- This sliding hub changes a drilling spindle's range: it carries a large gear and provides a small one.
- Datum z = 0: the hub's lower end in the low range; z points up.
- It turns and slides on a fixed hardened axle, 20 in diameter, on two drawn-cup needle bearings 20 x 26 x 20.
- Low-range mate: 66 teeth, module 2.5, 20 degrees, at 110 centres, face from z = 0 to 24. The hub enters it from above.
- Large gear: bore 40, 20 wide, from z = 28 to 48, with a keyway 12 wide; it is fitted from above.
- Shift fork: 10 thick, from z = 56 to 66, with a slot 32 wide. Stroke 48 up.
- Room: z = -9 (oil level) to 146 (lid).
- Torque from the large gear: 39 N m, at up to 2,300 rpm.
- 40 a year.

The centres give the small gear 2 x 110 / 2.5 - 66 = 22 teeth. Its root is 48.75 mm across, enough to stand around a 26 mm bearing, so the teeth are cut on the hub itself. It is turned from 16MnCr5, hobbed, case-hardened, and ground in the bore and on the gear's seat.

39 N m is 1.4 kN on the teeth. Over 24 mm of width that bends them with about 71 MPa. Their lower ends are chamfered by 1.5 mm to find the mate's gaps.

The large gear is shrunk on a 40.05 mm seat against a 47 mm shoulder, with a key and a circlip above it. The collar over the fork's groove is 39.5 mm, so that the gear passes over it.

The needle bearings sit at the two ends of the 74 mm length, as far apart as it allows. Between them the bore is 22 mm, which leaves 4 mm under the key's seat. The thinnest wall, 2.8 mm, is under the fork's groove.

The part in build123d (millimetres):

```python
"""Cluster hub. Here z counts from the machine's floor: the brief's z = 0 lies at 1894."""

import math
from typing import NamedTuple
from build123d import *

CUT = Mode.SUBTRACT
UP = (0, 0, 1)
DOWN = (0, 0, -1)
RIGHT = (1, 0, 0)
SIDES = (-1, 1)
KEY = {12: (4, 4, 2.5, 1.8), 19: (6, 6, 3.5, 2.8), 20: (6, 6, 3.5, 2.8), 24: (8, 7, 4, 3.3), 25: (8, 7, 4, 3.3), 28: (8, 7, 4, 3.3), 30: (8, 7, 4, 3.3),
       40: (12, 8, 5, 3.3), 50: (14, 9, 5.5, 3.8)}  # DIN 6885 by shaft: width, height, depth in shaft, in hub
TIGHT = 0.02
SHRUNK = 0.05
CIRCLIP = {25: (23.9, 1.3, 1.2), 30: (28.6, 1.6, 1.5), 40: (37.5, 1.85, 1.75), 45: (42.5, 1.85, 1.75), 50: (47, 2.15, 2)}  # DIN 471 by shaft: groove's diameter and width, thickness
OILWAY_D = 6
DRILL_POINT = 118
BORE_LEAD = 0.5
MODULE = 2.5
CLUSTER_SMALL = 22
LOW_GEAR_Z = (1894, 1918)
CLUSTER_WHEEL_Z = (1922, 1942)
FORK_Z = (1950, 1960)
FORK_GROOVE_D = 32
CLUSTER_TOP = 1968
AXLE_D = 20
TOOTH_LEAD = 1.5
CLUSTER_BEARING = (AXLE_D, 26, 20)  # HK 2020


def extent(span):
    return span[1] - span[0]


def mid(span):
    return sum(span) / 2


def seat(point, way, across=None):
    """A place whose z points along way; its x points up, or to the right if z is upright."""
    return Plane(point, across or (RIGHT if abs(way[2]) > 0.99 else UP), way).location


def shifted(places, z):
    return [place * Pos(Z=z) for place in places]


CLUSTER_KEY = (40, mid(CLUSTER_WHEEL_Z), 18)


class Holes(NamedTuple):
    """Like holes, which start at these places and run against their z. With a pitch they are tapped; a fit is reamed or bored; a flat floor bears a head; a lead only chamfers a mouth."""
    d: float
    deep: float
    places: list
    pitch: float = 0
    fit: bool = False
    flat: bool = False
    lead: bool = False


def boss(d, zs, *places, mode=Mode.ADD):
    """A cylinder along the z of each place."""
    with Locations(*[place * Pos(Z=mid(zs)) for place in places or [Location()]]):
        Cylinder(d / 2, abs(extent(zs)), mode=mode)


def bore(d, zs, *places):
    boss(d, zs, *places, mode=CUT)


def turned(*profile, mode=Mode.ADD):
    """A closed profile of (diameter, z), revolved about z."""
    with BuildSketch(Plane.XZ) as section:
        Polygon(*[(d / 2, z) for d, z in profile], align=None)
    revolve(section.sketch, Axis.Z, mode=mode)


def stepped(start, *steps, hole=0, lead=0.5):
    """A shaft from z = start through steps of (diameter, to z), with a lead-in at both ends, of its hole too."""
    profile, z = [], start
    for d, to in steps:
        profile += [(d, z), (d, to)]
        z = to
    first, last = steps[0][0], steps[-1][0]
    inside = [(hole + 2 * lead, z), (hole, z - lead), (hole, start + lead), (hole + 2 * lead, start)] if hole else [(0, z), (0, start)]
    turned((first - 2 * lead, start), (first, start + lead), *profile[1:-1], (last, z - lead), (last - 2 * lead, z), *inside)


def groove(ds, zs):
    """A turned groove or recess between two diameters."""
    turned((ds[0], zs[0]), (ds[1], zs[0]), (ds[1], zs[1]), (ds[0], zs[1]), mode=CUT)


def circlip_groove(d, z, way=1):
    """The groove for a circlip that bears on a face at z and lies above it, or below."""
    root, wide, _ = CIRCLIP[d]
    groove((root, d + 1), (z, z + way * wide))


def drill(holes):
    for like in holes:
        if like.lead:
            with Locations(*like.places):
                Cone(like.d / 2 - 1, like.d / 2 + like.deep, like.deep + 1, align=(Align.CENTER, Align.CENTER, Align.MAX), mode=CUT)
        else:
            bore(like.d, (-like.deep, 0.5), *like.places)
        if like.d == OILWAY_D and not like.pitch:
            with Locations(*shifted(like.places, -like.deep)):
                Cone(0, like.d / 2, like.d / 2 * math.tan(math.radians(90 - DRILL_POINT / 2)), align=(Align.CENTER, Align.CENTER, Align.MAX), mode=CUT)


def key_seat(d, z, length):
    """The closed seat of a parallel key in a shaft, on its +x side."""
    width, height, deep, _ = KEY[d]
    with BuildSketch(Plane.YZ.offset(d / 2 - deep)) as slot:
        with Locations((0, z)):
            SlotOverall(length, width, rotation=90)
    extrude(slot.sketch, height, mode=CUT)


def gear_face(module, teeth, turn=0.0, backlash=0.06):
    """Involute teeth of 20 degrees; one tooth stands at the angle turn. backlash: in modules, off each tooth."""
    pitch = module * teeth / 2
    base, tip, root = pitch * math.cos(math.radians(20)), pitch + module, pitch - 1.25 * module

    def involute(r):
        angle = math.acos(min(base / r, 1))
        return math.tan(angle) - angle

    def flank(r, tooth, side):
        half = (math.pi / 2 - backlash) / teeth + involute(pitch) - involute(r)
        angle = math.radians(turn) + 2 * math.pi * tooth / teeth + side * half
        return r * math.cos(angle), r * math.sin(angle)

    low, edges = max(base, root), []
    radii = [low + (tip - low) * share for share in (0, 0.15, 0.4, 0.7, 1)]
    for k in range(teeth):
        for side in SIDES:
            edges.append(Edge.make_spline([Vector(flank(r, k, side)) for r in radii]))
            if low > root:
                edges.append(Edge.make_line(flank(root, k, side), flank(low, k, side)))
        edges.append(Edge.make_three_point_arc(flank(tip, k, -1), flank(tip, k, 0), flank(tip, k, 1)))
        edges.append(Edge.make_three_point_arc(flank(root, k, 1), flank(root, k + 0.5, 0), flank(root, k + 1, -1)))
    return Face(Wire(edges))


def gear(module, teeth, zs, gap_first=False, lead=0):
    """A spur gear with a tooth, or a gap, on +x. lead: the chamfer on teeth that slide into mesh, at their upper end or, if negative, their lower."""
    with BuildPart(mode=Mode.PRIVATE) as wheel:
        extrude(Pos(Z=zs[0]) * gear_face(module, teeth, 180 / teeth * gap_first), extent(zs), dir=UP)
        if lead:
            tip, end = module * (teeth + 2), zs[lead > 0]
            turned((tip - 4 * abs(lead), end + lead), (tip + 2 * abs(lead), end + lead), (tip + 2 * abs(lead), end - 2 * lead), mode=CUT)
    add(wheel.part)


CLUSTER_SEATS = [(z, z + CLUSTER_BEARING[2]) for z in (LOW_GEAR_Z[0], CLUSTER_TOP - CLUSTER_BEARING[2])]

with BuildPart() as hub:  # housing seats HK 2020
    stepped(LOW_GEAR_Z[0], (47, CLUSTER_WHEEL_Z[0]), (40 + SHRUNK, FORK_Z[0] - 0.2), (FORK_GROOVE_D - 0.4, FORK_Z[1] + 0.2), (39.5, CLUSTER_TOP))
    circlip_groove(40, CLUSTER_WHEEL_Z[1])
    key_seat(*CLUSTER_KEY)
    gear(MODULE, CLUSTER_SMALL, LOW_GEAR_Z, True, -TOOTH_LEAD)
    bore(AXLE_D + 2, (LOW_GEAR_Z[0], CLUSTER_TOP))
    for zs in CLUSTER_SEATS:
        bore(CLUSTER_BEARING[1] - TIGHT, zs)
    drill([Holes(CLUSTER_BEARING[1], BORE_LEAD, [seat((0, 0, LOW_GEAR_Z[0]), DOWN), Pos(Z=CLUSTER_TOP)], lead=True)])

result = hub.part
```
